This arm holds one motor of a multirotor drone. Datum: the hub axis and the arm's centre plane.

At the hub, two flat plates grip it at z = ±5 out to radius 91. Vertical M3 screws pass at 31.8 and 52. Other screws leave 11 mm of width at radius 85. Keep the middle 20 mm radius free.

The motor axis is at 460. A tapered packer, 32 mm long and 2 mm thick at its middle, leans the motor 3° to the left. The motor has M3 threads 12.5 mm either side of its axis along the arm, and its shaft ends 0.1 mm above the arm.

Three 2 mm wires must run protected from the motor's left side to an opening beside the arm at radius 69.5, on the left. Where they pass through a wall of the arm, an oval rubber grommet lines the opening; it fits an 18 x 6.6 mm slot in 1 mm sheet. A controller sheds up to 7 W into the top face at radius 59 to 75.

Thrust is 15 N upwards. We need 800 a year.

The arm has to be a beam, a wire duct and a heat sink at once, with flat faces for plates and motor. Square aluminium tube, 10 x 10 x 1 mm, does all of that as bought stock; it is sawn, milled and anodised.

At the plates' edge the stress is 15 N x 369 mm / 98 mm³ = 56 MPa. At the outer hub screw hole, with no help from the rim, it is 85 MPa, against a yield of about 170.

Wires enter through a slot in the lower wall, 33 mm inboard of the motor. They leave through the left wall at mid-height, where bending stress is least.

The motor screws bear inside the upper wall, so tightening them can't crush the tube. Holes of 6 mm in the lower wall let them in. The same cutter sinks 0.2 mm into the upper wall at 3°, which gives the heads a square seat. A 6 mm hole leaves room under the shaft. The tube runs 20 mm past the axis and so supports the whole packer.

The model, in build123d:

```python
"""Long arm."""

import math
from build123d import *

ARMS = range(8)
LONG_ARMS = ARMS[0::2]
LONG_REACH, SHORT_REACH = 460, 353
LEAN = 3
M3_CLOSE = 3.2
M3_CLEAR = 3.4
TUBE, TUBE_WALL = 10, 1
ARM_ROOT, OVERHANG = 24, 20
STACK_PITCH = 45  # hole square of the flight boards
DAMPER_R = STACK_PITCH / math.sqrt(2)
INNER_SCREWS = (DAMPER_R, 52)
SLOT_L, SLOT_W = 18, 6.6
EXIT_R = 69.5  # wires leave through the tube's left wall, on its neutral axis
ENTRY_X = -33  # wires enter from below; from the motor axis
SHAFT_HOLE = 6
SCREW_ACCESS_D, SCREW_SEAT_DEPTH = 6, 0.2  # motor screws pass the lower wall and bear inside the upper one
EDGE_BREAK = 0.3  # on the tube's tip and the mouths of the access holes
ACCESS_RIM_D = SCREW_ACCESS_D + 2 * EDGE_BREAK
WEDGE_T = 2
MOUNT_ALONG = 25
ON_FLOOR = (Align.CENTER, Align.CENTER, Align.MIN)
HANGING = (Align.CENTER, Align.CENTER, Align.MAX)


def reach(k):
    return SHORT_REACH if k % 2 else LONG_REACH


def lean(k):
    """Turn of a motor about its arm: clockwise rotors lean to the left."""
    return LEAN if k % 2 else -LEAN


def motor_seat(k):
    """The middle of a motor's underside, in its arm's coordinates."""
    return Pos(reach(k), 0, TUBE / 2 + WEDGE_T) * Rot(lean(k), 0, 0)


def motor_grip():
    return TUBE_WALL + WEDGE_T - SCREW_SEAT_DEPTH


def access_depth():
    """From the seat of a motor screw to the tube's underside, along the motor's axis."""
    return (TUBE + WEDGE_T) / math.cos(math.radians(LEAN)) - motor_grip()


k = LONG_ARMS[0]

end = reach(k) + OVERHANG
with BuildPart() as tube:
    with BuildSketch(Plane.YZ.offset(ARM_ROOT)):
        Rectangle(TUBE, TUBE)
        Rectangle(TUBE - 2 * TUBE_WALL, TUBE - 2 * TUBE_WALL, mode=Mode.SUBTRACT)
    extrude(amount=end - ARM_ROOT)
    chamfer(tube.edges().group_by(Axis.X)[-1], EDGE_BREAK)
    with Locations(*[(r, 0) for r in INNER_SCREWS]):
        Hole(M3_CLOSE / 2)
    with BuildSketch(Plane.XZ):
        with Locations((EXIT_R, 0)):
            SlotOverall(SLOT_L, SLOT_W)
    extrude(amount=-TUBE, mode=Mode.SUBTRACT)
    with BuildSketch():
        with Locations((reach(k), 0)):
            Circle(SHAFT_HOLE / 2)
    extrude(amount=TUBE, mode=Mode.SUBTRACT)
    with BuildSketch():
        with Locations((reach(k) + ENTRY_X, 0)):
            SlotOverall(SLOT_L, SLOT_W)
    extrude(amount=-TUBE, mode=Mode.SUBTRACT)
    with Locations(*[motor_seat(k) * Pos(way * MOUNT_ALONG / 2, 0, -motor_grip()) for way in (-1, 1)]):
        Cylinder(M3_CLEAR / 2, TUBE, align=ON_FLOOR, mode=Mode.SUBTRACT)
        Cylinder(SCREW_ACCESS_D / 2, 2 * TUBE, align=HANGING, mode=Mode.SUBTRACT)
        with Locations((0, 0, ACCESS_RIM_D / 2 - access_depth())):
            Cone(ACCESS_RIM_D, 0, ACCESS_RIM_D, align=HANGING, mode=Mode.SUBTRACT)

result = tube.part
```
